We need a spacer that holds a laser scanner's shelf above a robot's base plate. Two are used, 124 mm apart across the robot, one on each side of the centre line.

The base plate is 6 mm thick and its top is the datum. The shelf is 2 mm sheet and its underside lies 92 mm higher. Both have 9 mm holes for M8 screws, in line with each other: M8 x 20 comes from below the plate, M8 x 16 from above the shelf.

Scanner and shelf together weigh under 1 kg, but the scan must stay level within 0.25° from side to side. Floor water may splash in. 240 a year.

The load is trifling; length and threads decide. A piece of 30 x 20 mm bar in 6061, sawn to 92 mm, does the job with no turning or bending. Its flat ends stand square on plate and shelf, and 6 mm of metal remains beside the M8 thread on the narrow sides.

If the two lengths differ by 0.2 mm, the shelf tilts by 0.2/124, or 0.09°. That is well within 0.25°, so saw-cut ends are good enough.

Both screws enter by 14 mm: 20 less the 6 mm plate, and 16 less the 2 mm sheet. The threads are 16 mm deep, so neither screw bottoms, and the core holes run a little further for the tap. The middle stays solid. Bare aluminium stands the splashes.

The model, in CadQuery:

```python
"""Nose pillar."""

import cadquery as cq

NOSE_Z = 170
CHASSIS_Z = 70
CHASSIS_T = 6
CHASSIS_TOP = CHASSIS_Z + CHASSIS_T
BAR_W, BAR_T = 30, 20
SHELF_T = 2
PITCH = {2: 0.4, 2.5: 0.45, 3: 0.5, 4: 0.7, 5: 0.8, 6: 1, 8: 1.25, 10: 1.5, 12: 1.75}


def tapped(body, face, m, depth):
    """A blind thread, with the core hole three pitches deeper."""
    body = body.faces(face).workplane(origin=(0, 0, 0)).hole(m, depth)
    return body.faces(face).workplane(origin=(0, 0, 0)).hole(core(m), depth + 3 * PITCH[m])


def core(m):
    return {8: 6.8, 12: 10.2}.get(m, m - PITCH[m])


def bar(length):
    stick = cq.Workplane("XY").box(BAR_T, BAR_W, length, centered=(True, True, False))
    for end in (">Z", "<Z"):
        stick = tapped(stick, end, 8, 16)
    return stick


def make_nose_pillar():
    return bar(NOSE_Z - SHELF_T - CHASSIS_TOP)


result = make_nose_pillar()
```
